Water for a coffee machine's heater leaves the tank here, on its way to a pressure switch hanging straight below. Heights count down from the root of the tank's outlet.

- Tank outlet: points down, 20 long, 11 across, bead 11.5
- Switch inlet: on the same axis, points up, 20 long, root at 90, 11 across, bead 11.5
- Stretch on the spigots: 1 to 15%
- The hose carries the 35 g switch from the tank
- It must not kink or close up, or the heater runs dry
- Drinking water, about 2 kPa, in a warm enclosure
- Fitted and removed by hand
- 3,000 a year

A straight run between two spigots needs no moulded shape, so this is extruded silicone hose cut to length. Silicone is fit for drinking water, keeps its stretch in the warmth and comes off by hand.

With a 10 mm bore it stretches 10% on the seats and 15% over the beads, the top of the allowed range. That grip, with a clip behind each bead, holds the switch's 35 g easily.

The wall is 2.5 mm, a quarter of the bore. The 50 mm between the spigots' tips then keeps its round shape if a wire or a hand pushes against it. A length of 90 mm lets both ends butt against the spigots' roots, which sets the switch's height without measuring. That height matters, because the switch responds to the water standing above it.

The part in FreeCAD (millimetres):

```python
"""Feed hose.

It is drawn upward from z = 0 at the root of the switch's inlet; the root of the tank's outlet is at its top end.
FEED_Z and SENSOR_Z count from the top of the machine's column, 146 above the root of the tank's outlet.
"""

import FreeCAD as App
import Part
from FreeCAD import Vector

TANK_DEPTH = 138
FEED_Z = -TANK_DEPTH - 8
FEED_BORE = 10
FEED_D = 15
SENSOR_Z, SENSOR_NECK = -261, 25  # the pressure switch hangs 125 under the tank's floor
FEED_HOSE_Z = SENSOR_Z + SENSOR_NECK
FEED_L = FEED_Z - FEED_HOSE_Z
d = FEED_D
bore = FEED_BORE
length = FEED_L

result = Part.makeCylinder(d / 2, length).cut(Part.makeCylinder(bore / 2, length))
Part.show(result)
```
